We need a mount for the stepper motor that drives the gantry of a large laser cutter. The motor is a NEMA 34: 86 mm square, 3.8 kg, pilot 73 mm, four M6 screws on a 69.6 mm square, shaft horizontal. Take the shaft axis as datum. The mount is carried by a painted, welded frame member of 80 mm square tube with 8 mm corners, whose vertical face is 80 mm from the axis and whose centre is 22 mm above it.

A toothed belt pulls straight up on a pulley centred 26 mm in front of the motor's face. The motor holds 8.5 N m on a 15.9 mm pitch radius, so allow 534 N. The motor has to shift 3 mm up or down to tension the belt. 100 a year.

The belt pulls in a vertical plane, so a flat plate parallel to it takes the pull edge-on and needs no folds. I laser-cut it from 6 mm S235, which welds to the frame member and is coated with it.

The plate is 110 mm high and runs 80 mm from the axis to the member, where it meets 64 mm of flat face. Bending there is 534 × 80 = 42.7 N m, and 42,700 / (6 × 64² / 6) gives about 10 MPa. The pulley sits 23 mm off the plate's middle; that twist adds 3 × 534 × 23 / (64 × 6²) = 16 MPa.

Belt tension is set by sliding the motor, so the pilot hole and the four screw holes are all vertical slots with 6 mm of slide. The pilot slot is 73.5 mm wide and keeps the motor in line sideways while it moves. The tightest web, between pilot slot and screw slot, is about 5 mm.

The model, in OpenSCAD:

```openscad
// Y motor plate, drawn lying flat: z is the shaft axis, the motor's face meets it at z = 0, +y is up and the frame member lies toward +x.

$fn = 96;

CLEAR_6 = 6.6;
LEG_X = [270, 2075, 3880];
TIE = 80;
CROSS_PITCH = 1215;
CROSS_X = [for (k = [0:3]) LEG_X[0] + k * CROSS_PITCH];
SHAFT_X = 150;
NEMA34 = [86, 118, 69.6, 73, 14, 37, 6.5, 10];
MOTOR_PLATE_T = 6;
MOTOR_SLIDE = 6;
eps = 0.01;

function pair(span, middle = 0) = [middle - span / 2, middle + span / 2];

// A slot along y; slide is the distance between its end centres.
module slot(d, slide) {
    hull()
        for (y = pair(slide))
            translate([0, y]) circle(d = d);
}

module plate(xs, ys, r) {
    offset(r = r) offset(delta = -r)
        translate([xs[0], ys[0]])
            square([xs[1] - xs[0], ys[1] - ys[0]]);
}

module mount() {
    difference() {
        linear_extrude(MOTOR_PLATE_T)
            plate([-55, CROSS_X[0] - TIE / 2 - SHAFT_X], pair(110), 2);

        translate([0, 0, -eps])
            linear_extrude(MOTOR_PLATE_T + 2 * eps) {
                slot(NEMA34[3] + 0.5, MOTOR_SLIDE);
                for (x = pair(NEMA34[2]), y = pair(NEMA34[2]))
                    translate([x, y]) slot(CLEAR_6 + 0.4, MOTOR_SLIDE);
            }
    }
}

mount();
```
